Finished tape is wound up left of a taping machine's control box. This arm carries spindle and winding motor, and is held inside the box. Positions in mm from the spindle, right and up positive.

- Spindle housing: M4 threads at ±20, square to a line falling 15° to the right. A clutch boss of 16 turns in the middle, and its flange of 30 turns 10.5 behind the housing's seat.
- On that line: the motor's housing at 170, with M4 threads at ±23 and a motor tail of 14 that enters the arm; guard posts with M4 threads at 85 and 130.
- Box: the arm lies behind its front panel. M6 screws come through the panel at (230, −45) and (230, −77). M5 screws go in from behind at (303, −59) and (303, −83), through the panel into the left cross plate of the machine's base.
- Room in the box: from 214 to 318, down to −93.5, and 12.5 behind the panel, to a gear plate that ends at −39. The arm comes in through a slot in the left wall, 68 high and 11 deep behind the panel.
- Load: a 20 N reel; a push of 150 N along the spindle.
- 120 a year.

A push along the spindle bends the arm the weak way, so it sets the thickness. With 10, the section through the M6 holes sees 150 × 230 / (48 × 10² / 6) = 43 MPa, and the spindle gives way by about 2.3. With 6 it would be about 11. The gear plate allows 12.5, the wall's slot 11 and the clutch's flange 10.5, so 10 leaves 0.5 free, and a thicker arm would rub on the flange.

The arm is a straight bar 60 wide, tilted 15° so that it runs from the spindle past the motor to the low screws in the box. Its tail is cut level at −91, which keeps it 2.5 off the floor, and upright at 312.

Two holes of 19 clear the turning boss and the motor's tail. The M4 screws for housings and posts sit in counterbores in the rear face. The M6 holes are threaded, since those screws come from the front; the M5 holes are plain.

All counterbores face one way, so the arm is milled from 6061-T6 plate in one set-up. The threads are tapped in a jig before anodising.

CAD program (build123d, mm):

```python
"""Takeup arm. Origin on the spindle, x level, z toward the operator."""

from build123d import *

RIGHT = (1, 0, 0)
BACK = (0, 1, 0)
UP = (0, 0, 1)
DOWN = (0, 0, -1)
SHEET = 1.5
CLEAR = {3: 3.4, 4: 4.5, 5: 5.5, 6: 6.6}  # ISO 273 clearance holes
COUNTERBORE = {3: 6, 4: 7.5, 5: 9, 6: 11}
SINK = {3: 3.5, 4: 4.5, 5: 5.5, 6: 6.5}  # depth of a counterbore that hides its head
BASE_L = 650
DECK_W = 200
COVER_SEAM_X = -405
CROSS_T = 10
CROSS_X = (-CROSS_T / 2, COVER_SEAM_X, -BASE_L + CROSS_T / 2)
TAKEUP_AT, TAKEUP_ANGLE = (-948, DECK_W / 2 + SHEET, 127), 15
TAKEUP_ARM_W, TAKEUP_NOSE, FLAT_ARM_T, TAKEUP_TAIL = 60, 27, 10, (312, -91)  # tail inside the box
TAKEUP_ARM_SCREWS, TAIL_SCREW_Z = [(230, -45), (230, -77)], (44, 68)  # to the box, and through it to the left cross plate
TAKEUP_HOLES = 40
WINDER_REACH = 170
WINDER_HOLES = 46
GUARD_POST_X = (85, 130)


def about(size, middle=0):
    return middle - size / 2, middle + size / 2


def at(point, way=UP):
    """A place whose z points along way; its x stays along x where it can."""
    return Location(Plane(origin=point, x_dir=BACK if abs(way[0]) > 0.9 else RIGHT, z_dir=way))


def block(x, y, z, mode=Mode.ADD):
    with Locations((min(x), min(y), min(z))):
        Box(*(abs(b - a) for a, b in (x, y, z)), align=Align.MIN, mode=mode)


def boss(d, points, way, length, mode=Mode.ADD):
    with Locations(*[at(p, way) for p in points]):
        Cylinder(d / 2, length, align=(Align.CENTER, Align.CENTER, Align.MIN), mode=mode)


def drill(d, points, way, depth):
    """Plain holes; a tapped hole is drawn at its thread's diameter."""
    boss(d, points, way, depth, Mode.SUBTRACT)


def counterbore(m, points, way, depth, sink=None):
    drill(CLEAR[m], points, way, depth)
    drill(COUNTERBORE[m], points, way, sink or SINK[m])


def outline(points, radii=()):
    """A polygon whose corners are rounded by the radii, taken in the points' order."""
    with BuildSketch() as sketch:
        with BuildLine():
            Polyline(*points, close=True)
        make_face()
        for point, radius in zip(points, radii):
            if radius:
                fillet(sketch.vertices().sort_by_distance(Vector(point))[0], radius)
    return sketch.sketch


def prism(sketch, axis, span, mode=Mode.ADD):
    """Extrudes a sketch over a span of one axis: along x it is drawn in (y, z), along y in (x, z), along z in (x, y)."""
    plane, way = {"x": (Plane.YZ, RIGHT), "y": (Plane.XZ, BACK), "z": (Plane.XY, UP)}[axis]
    extrude(Pos(Vector(way) * min(span)) * (plane * sketch), abs(span[1] - span[0]), dir=way, mode=mode)


def rounded(x, y, radius):
    return outline([(x[0], y[0]), (x[1], y[0]), (x[1], y[1]), (x[0], y[1])], [radius] * 4)


right, bottom = TAKEUP_TAIL
through, lean = (-FLAT_ARM_T, 0), Rot(0, 0, -TAKEUP_ANGLE)
on_arm = lambda x, y: (lean * Pos(x, y, -FLAT_ARM_T)).position
with BuildPart() as piece:
    prism(lean * rounded((-TAKEUP_NOSE, 2 * right), about(TAKEUP_ARM_W), 5), "z", through)
    block((-right, right), (bottom, right), through, Mode.INTERSECT)
    drill(19, [on_arm(0, 0), on_arm(WINDER_REACH, 0)], UP, FLAT_ARM_T)
    counterbore(4, [on_arm(0, y) for y in about(TAKEUP_HOLES)] + [on_arm(x, 0) for x in about(WINDER_HOLES, WINDER_REACH) + GUARD_POST_X], UP, FLAT_ARM_T)
    drill(6, [(*p, 0) for p in TAKEUP_ARM_SCREWS], DOWN, FLAT_ARM_T)
    drill(CLEAR[5], [(CROSS_X[2] - TAKEUP_AT[0], z - TAKEUP_AT[2], 0) for z in TAIL_SCREW_Z], DOWN, FLAT_ARM_T)

result = piece.part
```
